Please design the spacer that sets how deeply a pair of bevel gears mesh in a robot's wrist. The driving bevel runs in a steel cartridge whose body is 68 mm in diameter and whose flange is 88 mm. The flange is drawn onto a flat iron face by four M5 screws on a 78 mm circle. That face is the floor of a 90 mm bore.

The nominal gap between flange and face is 0.5 mm. The fitter measures each wrist and picks the thickness that gives the right play, so the part must be easy to exchange and truly flat. It lies in grease and carries only the screws' clamping force. 1,500 wrists a year.

The spacer must fill the whole flange face, or the thin flange would bend as its screws are tightened. So it is a flat ring, 88 mm outside like the flange, which leaves 1 mm to the bore all round.

The inside is 69 mm, 0.5 mm clear of the cartridge's body, so the ring cannot catch on it. Four 5.5 mm holes let the M5 screws through and keep the ring in place.

Rolled DC01 shim steel already has an even thickness, here 0.5 mm, and needs no machining. Laser cutting suits it because the same outline can be cut from any thickness of sheet without a tool. A stack of printed or machined spacers would be less even and cost more.

CAD program (OpenSCAD, mm):

```openscad
// Cartridge shim.

$fn = 192;

eps = 0.01;

SHIM = 0.5;
CARTRIDGE_D = 68;
CARTRIDGE_FLANGE_D = 88;
CARTRIDGE_SCREWS_PCD = 78;

bore = CARTRIDGE_D + 1;
d = 5.5;

module circle_of(count, pcd, start = 0) {
    for (k = [0 : count - 1])
        rotate([0, 0, start + 360 * k / count])
            translate([pcd / 2, 0, 0])
                children();
}

difference() {
    cylinder(d = CARTRIDGE_FLANGE_D, h = SHIM);

    translate([0, 0, -eps])
        cylinder(d = bore, h = SHIM + 2 * eps);

    circle_of(4, CARTRIDGE_SCREWS_PCD, 45)
        translate([0, 0, -eps])
            cylinder(d = d, h = SHIM + 2 * eps);
}
```
